Between a coating chamber and its pump, a right-angled valve shuts the line by a disc of 51 mm that a spring presses down with 400 N; 30 housings for it are needed a year. With z along the stem and the origin where the two port axes cross, the disc's O-ring, 39 mm inside and 3.5 mm thick, must meet a flat seat at z −22 and lift off by 12 mm; a bellows flange of 88 mm, with a spigot of 59.9 × 2 mm, a 62 × 2.5 mm O-ring and four M4 screws on 80 mm, closes the top at z 38. Two 304L port necks, 40 mm outside, 37 mm inside and 34 mm long, are welded on, one along −z and one along +x, each with its KF40 face 65 mm from the origin, and the whole runs at 120 °C and 0.005 mbar in trimethylaluminium and water vapour.

The disc seals only if its seat lies square to the flange that guides it. So bore, seat and top face are turned in one chucking, from one piece of 304L, which also welds well to the two necks.

The seat is simply the floor of the 60 mm bore, with no ring to fit or leak. Its 37 mm throat ends 1 mm inside the O-ring's inner edge, so the whole cord lands on metal. The bore leaves 4.5 mm round the disc for the gas.

The side port's opening ends 3.5 mm above the seat and doesn't cut into it. Sockets of 40.1 mm place both necks for welding; the lower one is 4 mm deep in a floor of 13 mm.

The body is 74 mm outside, which gives a 7 mm wall. Only the top 8 mm widen to 88 mm for the screws. Their threads come out beside the body, so they never reach the vacuum. When the valve is shut, they share the spring's 400 N, 100 N each.

The model, in OpenSCAD:

```openscad
// Angle valve body. The floor of its bore is the seat. The ports are welded in from inside.

$fn = 180;

KF_LEG = 65;
EDGE = 0.5;
PIPE_D = 40;
PIPE_BORE = 37;
PIPE_SOCKET = 4;
WELD_PLAY = 0.1;
VALVE_D = 74;
VALVE_BORE = 60;
VALVE_Z = [-35, 38];
VALVE_BEVEL = 8;
VALVE_SEAT_Z = -22;
VALVE_RIM_D = 88;
VALVE_RIM_T = 8;
VALVE_PORT_L = KF_LEG + VALVE_Z[0] + PIPE_SOCKET;
VALVE_BOLTS = [for (k = [0:3]) 45 + 90 * k];

foot = VALVE_Z[0];
top = VALVE_Z[1];
rim = top - VALVE_RIM_T;
eps = 0.01;

module rod(d, z0, z1) {
    translate([0, 0, z0]) cylinder(d = d, h = z1 - z0);
}

// The outside, with its rim and the bevel at the foot.
module body() {
    rotate_extrude() polygon([
        [0, foot],
        [VALVE_D / 2 - VALVE_BEVEL, foot],
        [VALVE_D / 2, foot + VALVE_BEVEL],
        [VALVE_D / 2, rim],
        [VALVE_RIM_D / 2, rim],
        [VALVE_RIM_D / 2, top - EDGE],
        [VALVE_RIM_D / 2 - EDGE, top],
        [0, top]
    ]);
}

// Chamfers the mouth at z of a bore that runs down from there.
module break_mouth(d, z, size = EDGE) {
    translate([0, 0, z - size])
        cylinder(r1 = d / 2, r2 = d / 2 + size + eps, h = size + eps);
}

difference() {
    body();

    // Valve bore, down to the seat
    rod(VALVE_BORE, VALVE_SEAT_Z, top + eps);
    break_mouth(VALVE_BORE, top);

    // Port in the foot
    rod(PIPE_BORE, foot - eps, VALVE_SEAT_Z + eps);
    rod(PIPE_D + WELD_PLAY, foot - eps, foot + PIPE_SOCKET);

    // Port in the side
    rotate([90, 0, 90]) {
        rod(PIPE_BORE, 0, KF_LEG);
        rod(PIPE_D + WELD_PLAY, KF_LEG - VALVE_PORT_L, KF_LEG);
    }

    // Bolt holes in the rim
    for (angle = VALVE_BOLTS)
        rotate([0, 0, angle]) translate([80 / 2, 0, 0])
            rod(4, rim - eps, top + eps);
}
```
